- A lifting table rises 411 mm beside a fixed upright post. This part meets the post first if the table sways that way.
- Datum: table top z = 0; the post's face y = 0, with the table on the negative side; x along the face.
- The table ends at y = −11. It has M4 threads at x = −25 and 25, y = −41.
- The post covers x = 16 to 36 and has a 6 mm wide vertical slot in its face.
- Running gap to the post: 1 mm.
- Sideways force in contact: 100 N.
- Wet air, no lubrication.
- Yearly need: 20.

A folded angle reaches from the threads to the post in one piece. I laser-cut it from 2 mm 5052-H32, which folds well and needs no coat here, then tumble it so that no sharp edge scrapes the post.

The foot is 50 mm long, with two 4.5 mm holes 40 mm behind the upright's face. That puts the face at y = −1 and leaves 10 mm from the middles of the holes to the foot's end.

The upright is 28 mm high and 80 mm long. It covers the post's whole width and runs 4 mm past its far side, so neither of its ends can drop into the slot.

With 100 N at its top edge, the root sees 100 x 26 = 2,600 N mm. The post bears on only 20 mm of the upright, 4 mm from its end. Spread at 45 degrees, the load reaches 26 + 20 + 4 = 50 mm of the root. Over 50 x 2 mm that is 78 MPa, about 40% of the sheet's yield.

The part in CadQuery (millimetres):

```python
"""Guide angle. The upright's face is x = 0, at the brief's y = -1; x runs along the brief's -y, and y along its x."""

import cadquery as cq

CAB_T = 2
GUIDE_L = 80
GUIDE_H = 28
GUIDE_FOOT = 50
GUIDE_SCREW = (40, 25)
CLEAR = {2.5: 2.9, 3: 3.4, 4: 4.5, 5: 5.5, 6: 6.6, 8: 9, 12: 13}


def angle_bracket(length, high, foot, t, screw_x, screw_y):
    """An upright at x = 0 whose foot points along +x."""
    bracket = (
        cq.Workplane("XZ")
        .polyline([(0, high), (0, 0), (foot, 0), (foot, t), (t, t), (t, high)])
        .close()
        .extrude(length / 2, both=True)
        .edges(cq.selectors.NearestToPointSelector((0, 0, 0)))
        .fillet(2 * t)
        .edges(cq.selectors.NearestToPointSelector((t, 0, t)))
        .fillet(t)
    )
    holes = (
        cq.Workplane("XY")
        .pushPoints([(screw_x, -screw_y), (screw_x, screw_y)])
        .circle(CLEAR[4] / 2)
        .extrude(t)
    )
    return bracket.cut(holes)


def make_guide_angle():
    return angle_bracket(GUIDE_L, GUIDE_H, GUIDE_FOOT, CAB_T, *GUIDE_SCREW)


result = make_guide_angle()
```
